A cover is wanted for the space inside each track of a pool robot, from the drive wheel back over the rear wheel. The sides mirror each other about the line through both wheel centres, which are 363 apart. Datum: drive wheel axis, x along that line, and the track's outer edge as z = 0.

The drive wheel's face turns there, radius 64.5. The track's inner surface has a radius of 64.5 in front and 37.5 behind. Behind the cover stand two towers at x 118 and 277, with tops 3 thick at z -13; each has two slots 17 wide, from 7 to 11 off the line. Two sockets of 4.7 diameter lie at x 96, 34 off the line, mouths at z -13. Service staff must be able to prise the cover off. Sun, chlorinated water, rubbing on walls; 40,000 a year.

Because the neighbours are symmetric about the wheel line, a cover that is symmetric too fits both sides, and one mould makes all 40,000. It is ASA, 2.2 thick.

The outline follows the track's inner surface, starts half a millimetre outside its edge, and is cut back to a radius of 65.3 round the turning wheel face. A crease along the middle and two ribs underneath stiffen the long shell.

Four clips, 16 wide and about 2 thick, go through the towers' slots. Each bends 0.7 over some 20 of length: 1.5 x 2 x 0.7 / 20² = 0.5% strain, which ASA takes many times. Their barbs are ramped on both sides, so the cover can be prised off. Stops between the clips rest on the towers and set the height. Two pegs, with 0.19 of play all round in the sockets, place the cover along the wheel line. Across the line the clips place it as well as hold it, as their backs touch the slots' outer edges: both pegs stand at x 96, and alone they would let the cover swing by 0.19 / 34 x 181 = 1.0 at the rear tower.

CAD program (build123d, mm):

```python
"""Side cover. Four clips hold it: each goes in at about 10 N, and is prised out over its ramp at about 30 N.

Here z = 0 is the cover's rim, 0.5 outside the track's outer edge, so the towers' tops lie at z -13.5.
"""

import math
from functools import cache
from build123d import *

DRAFT = 1
FINE_DRAFT = 0.6
WALL = 3
THIN = 2.2
SIDES = (1, -1)  # of the wheel line
WHEEL_Z, ROLLER_Z, WHEELBASE = 72, 45, 362
CENTRES = math.hypot(WHEELBASE, WHEEL_Z - ROLLER_Z)
TRACK_X = 145
TRACK_W = 38
CARCASS = 4
CLEAT_H = 3.5
REAR_R = ROLLER_Z - CLEAT_H - CARCASS
TOWERS = (118, 277)
TOWER_X = 170
COVER_CLIP_Y, COVER_CLIP_W, COVER_CLIP_T, COVER_BARB = 11, 16, 2, 0.7
COVER_PEGS = [(96, 34), (96, -34)]
FACE_R = 64.5
COVER_X = TRACK_X + TRACK_W + 0.5
FOOT = (Align.CENTER, Align.CENTER, Align.MIN)
CUT = Mode.SUBTRACT


def lean(height, draft=DRAFT):
    return height * math.tan(math.radians(draft))


def polar(radius, angle):
    return radius * math.cos(math.radians(angle)), radius * math.sin(math.radians(angle))


def up(z, spots=((0, 0),)):
    return [Pos(x, y, z) for x, y in spots]


def down(z, spots=((0, 0),)):
    return [Pos(x, y, z) * Rot(180, 0, 0) for x, y in spots]


def posts(places, d, height, draft=DRAFT, mode=Mode.ADD):
    """Round posts or pockets, d across at each place and narrowing along its Z."""
    with Locations(*places):
        if draft:
            Cone(d / 2, d / 2 - lean(height, draft), height, align=FOOT, mode=mode)
        else:
            Cylinder(d / 2, height, align=FOOT, mode=mode)


def pads(places, width, length, height, r=0, draft=DRAFT, mode=Mode.ADD):
    """Rectangular pads, ribs or pockets with corners of radius r, narrowing along each place's Z."""
    ends = []
    for z, less in ((0, 0), (height, lean(height, draft))):
        with BuildSketch(Plane.XY.offset(z)) as end:
            RectangleRounded(width - 2 * less, length - 2 * less, max(r - less, 0.3)) if r else Rectangle(width - 2 * less, length - 2 * less)
        ends.append(end.sketch)
    pad = loft(ends, ruled=True, mode=Mode.PRIVATE)
    with Locations(*places):
        add(pad, mode=mode)


def clips(places, profile, width, root=0, draft=FINE_DRAFT, mode=Mode.ADD):
    """Sprung clips: a profile of (x, z) points at each place, with sides that narrow away from the level of the root."""
    with BuildPart() as sides:
        pads(up(root) + down(root), 800, width, 20, 0, draft)
    with BuildPart() as clip:
        with BuildSketch(Plane.XZ):
            Polygon(*profile, align=None)
        extrude(amount=width, both=True)
        add(sides.part, mode=Mode.INTERSECT)
    with Locations(*places):
        add(clip.part, mode=mode)


def tapered_outline(front_r, rear_r, z=0, centres=CENTRES):
    """The outline round both wheels, with X along the line of their centres."""
    angle = math.degrees(math.acos((front_r - rear_r) / centres))
    (x0, y0), (x1, y1) = polar(front_r, angle), polar(rear_r, angle)
    with BuildSketch(Plane.XY.offset(z)) as shape:
        with BuildLine():
            ThreePointArc((x0, y0), (-front_r, 0), (x0, -y0))
            Line((x0, -y0), (centres + x1, -y1))
            ThreePointArc((centres + x1, -y1), (centres + rear_r, 0), (centres + x1, y1))
            Line((centres + x1, y1), (x0, y0))
        make_face()
    return shape.sketch


@cache
def cover_form(wall=0):
    """The side cover as a solid, or what lies inside a wall of that thickness."""
    ridge, rear_r = 7.4, REAR_R
    with BuildPart() as form:
        loft([tapered_outline(FACE_R - wall - less, rear_r - wall - 1.6 * less, z) for z, less in ((0, 0), (1.5, 0.02), (2.8, 0.4), (8, 4))], ruled=True)
        for x, fall in ((-WHEEL_Z, 1.6), (CENTRES + WHEEL_Z, 6.4)):  # the crease grows toward the rear
            with BuildSketch(Plane.YZ.offset(x)):
                eaves = ridge - wall - lean(WHEEL_Z, fall)
                Polygon((-WHEEL_Z, -5), (WHEEL_Z, -5), (WHEEL_Z, eaves), (0, ridge - wall), (-WHEEL_Z, eaves), align=None)
        loft(ruled=True, mode=Mode.INTERSECT)
        posts(up(-1), 2 * (FACE_R + 0.8 + wall), 10, -2, CUT)
        pads(up(-1, [(-25 + 6 * wall, 0)]), 104, 140, 10, 0, -2, CUT)
    return form.part


def cover_clip_places():
    return [Pos(x, 0) * Rot(0, 0, turn) * Pos(COVER_CLIP_Y, 0) for x in TOWERS for turn in (90, 270)]


reach, catch = COVER_X - TOWER_X, TOWER_X - WALL - COVER_X
with BuildPart() as cover:
    add(cover_form())
    add(cover_form(THIN), mode=CUT)
    # clips with the stops between them, pegs and ribs
    clip = [(-COVER_CLIP_T - 0.2, 5), (-COVER_CLIP_T + 0.3, catch - 3.4), (-0.6, catch - 3.4), (COVER_BARB, catch - 0.8), (COVER_BARB, catch - 0.4), (0, catch), (0, -1), (COVER_BARB, 0), (COVER_BARB + 0.1, 5)]
    clips(cover_clip_places(), clip, COVER_CLIP_W)
    pads(down(5.6, [(x, 0) for x in TOWERS]), COVER_CLIP_W, 2, 5.6 + reach, 0, FINE_DRAFT)
    posts(down(4.4, COVER_PEGS), 4.7, 4.4 + reach + 6, FINE_DRAFT)
    pads(down(4.8, [(205, s * 18) for s in SIDES]), 230, 1.5, 4.6)

result = cover.part
```
